Under a drone's wing hangs a boom, held by M4 bolts that pass right through a hollow, thin-skinned wing. This piece makes the inboard side of that joint solid.

Datum: x outward from the aircraft's centre, with the boom's axis at 600; y aft, z up from the chord plane.
- Wing section here: leading edge at y = 2, 20 mm above and 8 mm below the plane, with 1.2 mm bonded skins that end at x = 599.5.
- Tubes bonded through: 18 mm at (y 108, z 6) and 10 mm at (186, 3.5).
- Bolts at x = 567, y = 52 and 165, square to the boom. The wing sits 1.7° nose-up on it.
- Above the boom's saddles, the upper skin lies 28.4 mm at the front bolt and 22.1 mm at the rear one.
- A 5.5 mm loom passes at (86, 5).
- Load: 100 N a bolt, or 380 N if the rear legs touch down first, plus bolt tension.
- Two a year.

Tightening a bolt through a hollow wing crushes it. So each bolt gets a solid post, 22 × 12 mm, from the saddle up through both skins. The posts are 29.5 and 24 mm tall and end 1 to 2 mm above the upper skin, which keeps the clamping load off the skins. They stand square to the boom, tilted 1.7° in the wing.

Two 3 mm ribs, at the bolt line and near the joint's face, bond to the skins. Sleeves tie them together round both tubes, 33.5 mm long and bored 0.3 mm over for glue. Short cross walls brace the posts between the ribs.

Separate ribs, sleeves and tilted posts would need a jig to line up. Powder printing in PA12 makes them as one piece with the angles built in. A slot and the loom's 14.3 mm way open the ribs.

The model, in CadQuery:

```python
"""Left centre block."""

import math
import cadquery as cq

GLUE = 0.15  # bond line
SLIP = 0.3  # play of a printed socket, on the diameter
FIT = 0.1  # play of a drilled, bored or milled one
LEAD_IN = 0.5  # chamfer at the mouth of a socket
PLY = 3
CLEAR = {2: 2.2, 2.2: 2.4, 2.9: 3.1, 3: 3.4, 4: 4.5, 5: 5.5}  # clearance holes
BOOM_X, BOOM_Z = 600, 324
PITCH, WING_Z = 1.7, 353
SKIN, SKIN_RIM = 1.2, GLUE / 2
NOSE_STRIP, NOSE_LAP = 7, 6  # the cedar leading edge, and its laps under both skins
WEDGE_Y = (236, 255)  # the strip that closes the centre wing's trailing edge
HINGE_Y, HINGE_Z, HINGE_GAP = 215, 3, 1
SURFACE_CHORD = 50
REAR_HALF = 5.7
TRAILING_Y = HINGE_Y + SURFACE_CHORD
WING_REAR = (HINGE_Y - HINGE_GAP, REAR_HALF + HINGE_Z, REAR_HALF - HINGE_Z)
CENTRE_ROWS = [(83, -34, 4.5, 23, 9, *WING_REAR), (599.5, 2, 4, 20, 8, *WING_REAR)]
SPAR = (18, 108, 6)
REAR_SPAR = (10, 186, 3.5)
LEAD_HOLE = (14, 86, 5)
BOLT_X = 33
BOLT_Y = (52, 165)
PAD = (22, 12)
PAD_SEATS = (371, 365.5)
SADDLE_H = 17.5


def mix(a, b, share):
    return tuple(u + (v - u) * share for u, v in zip(a, b))


AIRFRAME = cq.Location((0, 0, WING_Z), (1, 0, 0), -PITCH)


def rod(diameter, start, end):
    """A round boss along x between two points."""
    return cq.Workplane("YZ", origin=start).circle(diameter / 2).extrude(end[0] - start[0])


def socket(diameter, mouth, end):
    """A bore along x with a lead-in at both ends."""
    length, radius = end[0] - mouth[0], diameter / 2
    return (
        cq.Workplane("XY", origin=mouth)
        .polyline([
            (0, 0),
            (0, radius + LEAD_IN),
            (LEAD_IN, radius),
            (length - LEAD_IN, radius),
            (length, radius + LEAD_IN),
            (length, 0),
        ])
        .close()
        .revolve(360, (0, 0, 0), (1, 0, 0))
    )


def foil(row, side, wall):
    """One face of an aerofoil as (y, z), from the leading edge to the rear edge; wall moves it inward."""
    _, lead, nose, crown, belly, rear, top, bottom = row
    high, end = (crown, top) if side > 0 else (belly, bottom)
    full, blunt = (high - 0.4 * end) / 0.38, math.sqrt(2 * nose * (rear - lead))

    def point(t):
        return cq.Vector(
            lead + (rear - lead) * t * t,
            t * t * end + t * (1 - t * t) * (full + (blunt - full) * (1 - t * t) ** 8),
        )

    points = []
    for k in range(15):
        t = k / 14
        way = (point(t + 1e-6) - point(t)).normalized()
        moved = point(t) + cq.Vector(way.y, -way.x) * wall
        points.append((moved.x if k < 14 else rear, side * moved.y))
    return points


def foil_at(rows, x, side, wall=0):
    """That face at x, on the straight lines between two rows."""
    share = (x - rows[0][0]) / (rows[1][0] - rows[0][0])
    return [mix(a, b, share) for a, b in zip(*(foil(row, side, wall) for row in rows))]


def wedge_height(y, side):
    """The bond line inside the flat rear part of a centre skin."""
    a = foil(CENTRE_ROWS[0], side, SKIN + GLUE)[-1]
    b = (TRAILING_Y, side * (SKIN_RIM - GLUE))
    return mix(a, b, (y - a[0]) / (b[0] - a[0]))[1]


def rib(x):
    """A rib at x inside the skins and edge strips, with a hole for the leads and a window."""
    upper, lower = (foil_at(CENTRE_ROWS, x + PLY / 2, side, SKIN + GLUE) for side in (1, -1))
    outline = [*lower[:0:-1], *upper]
    tail_y = WEDGE_Y[0] - GLUE
    body = (
        cq.Workplane("YZ", origin=(x, 0, 0))
        .spline(outline, parameters=list(range(len(outline))))
        .lineTo(tail_y, wedge_height(tail_y, 1))
        .lineTo(tail_y, wedge_height(tail_y, -1))
        .close()
        .extrude(PLY / 2, both=True)
    )
    diameter, y, z = LEAD_HOLE
    openings = (
        cq.Workplane("YZ", origin=(x, 0, 0))
        .moveTo(foil_at(CENTRE_ROWS, x + PLY / 2, 1)[0][0], 0)
        .rect(2 * (NOSE_STRIP + NOSE_LAP + FIT / 2), 60)
        .moveTo(y, z)
        .circle((diameter + SLIP) / 2)
        .moveTo((124 + 152) / 2, 6)
        .slot2D(152 - 124, 12)
        .extrude(PLY, both=True)
    )
    return body.cut(openings)


def post_plane(station):
    """The foot of a wing bolt's post, upright on its saddle, in the frame of its panel."""
    foot = cq.Location((BOOM_X - BOLT_X, BOLT_Y[station], BOOM_Z + SADDLE_H))
    return cq.Plane(AIRFRAME.inverse * foot)


def post_height(station):
    return PAD_SEATS[station] - BOOM_Z - SADDLE_H


def joint_block():
    """Two ribs at the wing joint, tied by the spar sleeve, with the posts that the boom's bolts pass through."""
    end, post = CENTRE_ROWS[1][0] - 2, BOOM_X - BOLT_X
    low, high = post - PLY / 2, end + PLY / 2
    hardpoint = rib(end).union(rib(post))
    for diameter, y, z in (SPAR, REAR_SPAR):
        hardpoint = hardpoint.union(rod(diameter + 2.6, (low, y, z), (high, y, z)))
    for station, y in enumerate(BOLT_Y):
        tie = cq.Workplane("XY", origin=((low + high) / 2, y, 4.5)).box(high - low, 3, 15)
        pad = cq.Workplane(post_plane(station)).slot2D(*PAD).extrude(post_height(station))
        bolt = cq.Workplane(post_plane(station)).circle(CLEAR[4] / 2).extrude(50, both=True)
        hardpoint = hardpoint.union(tie).union(pad).cut(bolt)
    for diameter, y, z in (SPAR, REAR_SPAR):
        hardpoint = hardpoint.cut(socket(diameter + SLIP, (low, y, z), (high, y, z)))
    return hardpoint


result = joint_block()
```
